- Needed: 720 a year, for the motor mounts of a six-rotor drone.
- The part spans a pod and holds the motor above and a heat sink below.
- Datum: rotor axis; the motor stands on z = 0.
- Motor: foot 52.5 mm across, four M4 threads on a 38 mm circle at 45°, air holes of 10 mm on a 35 mm circle at 0, 90, 180 and 270°.
- The motor's shaft ends at z = -2.5, and its circlip sweeps a circle 16.2 mm across.
- Pod: four bosses on a 96 mm circle at 45°, facing down at z = 0, with holes for 2.9 mm screws. The wall leaves a radius of 52.8.
- Heat sink: bears on the underside, with M3 threads at (0, ±15.5). Nothing may stand above z = 0 there.
- Loads: 47 N up, and a tilt of about 6 N m, estimated.
- Cooling air must pass upward.

The loads meet at the centre and leave at four bosses, so the plate is a 50 mm disc with four spokes, 9 mm wide, and no rim. Air rises freely between them. All of it is flat, which suits laser cutting.

Tilt decides the section. Two opposite spokes take 6,000 / 96 = 63 N each, and lift adds 12 N. Over 23 mm from boss to disc that makes 1,720 N mm; a 9 × 3 mm spoke has 13.5 mm³, so the stress is about 130 MPa. That is about a quarter of the yield of 7075-T6; fatigue is to be tested. Radii of 6 mm ease the spokes into the disc.

The 3 mm thickness has a second use: the shaft's end stays 0.5 mm above the heat sink. The 17.5 mm bore clears the circlip. Two 10 mm holes line up with the motor's air holes on the x axis, and the heat sink's screws are countersunk so that the motor sits flat.

The model, in build123d:

```python
"""Motor plate. Here z = 0 is its underside; the motor stands on its top, at z = 3, which is the datum's z = 0."""

import math
from build123d import *

CLEAR = {2.2: 2.5, 2.5: 2.9, 2.9: 3.2, 3: 3.4, 4: 4.5}  # clearance holes


def sin(degrees):
    return math.sin(math.radians(degrees))


def cos(degrees):
    return math.cos(math.radians(degrees))


def round_about(circle, count, start=0):
    """Places spaced evenly on a circle of that diameter."""
    return [(circle / 2 * cos(start + 360 * k / count), circle / 2 * sin(start + 360 * k / count)) for k in range(count)]


POD_SCREWS = 96
PLATE_T, PLATE_D, PLATE_BORE, PLATE_HUB_D, PLATE_SPOKE = 3, 105, 17.5, 50, 9
SINK_W = 37
SINK_POST = 6
SINK_SCREWS = SINK_W - SINK_POST
COUNTERSINK_D = 6.8
MOTOR_CIRCLE = 38
BASE_VENT_D, BASE_VENT_CIRCLE = 10, 35


def spoked_windows(radii, spoke, spokes, corner, start=0):
    """The openings between the spokes of a wheel."""
    with BuildSketch() as windows:
        Circle(radii[1])
        Circle(radii[0], mode=Mode.SUBTRACT)
        with PolarLocations(radii[1] / 2, spokes, start):
            Rectangle(radii[1] + 2, spoke, mode=Mode.SUBTRACT)
        fillet([v for edge in windows.edges().filter_by(GeomType.LINE) for v in edge.vertices()], corner)
    return windows.sketch


POD_SPOTS = round_about(POD_SCREWS, 4, 45)
SINK_SPOTS = round_about(SINK_SCREWS, 2, 90)
MOTOR_SPOTS = round_about(MOTOR_CIRCLE, 4, 45)


def motor_plate_outline():
    with BuildSketch() as outline:
        Circle(PLATE_D / 2)
        Circle(PLATE_BORE / 2, mode=Mode.SUBTRACT)
        add(spoked_windows((PLATE_HUB_D / 2, PLATE_D), PLATE_SPOKE, 4, 6, 45), mode=Mode.SUBTRACT)
        with Locations(*POD_SPOTS):
            Circle(CLEAR[2.9] / 2, mode=Mode.SUBTRACT)
        with Locations(*MOTOR_SPOTS):
            Circle(CLEAR[4] / 2, mode=Mode.SUBTRACT)
        with Locations(*round_about(BASE_VENT_CIRCLE, 2)):
            Circle(BASE_VENT_D / 2, mode=Mode.SUBTRACT)
    return outline.sketch


with BuildPart() as plate:
    extrude(motor_plate_outline(), PLATE_T)
    with Locations(*[(x, y, PLATE_T) for x, y in SINK_SPOTS]):
        CounterSinkHole(CLEAR[3] / 2, COUNTERSINK_D / 2, counter_sink_angle=90)

result = plate.part
```
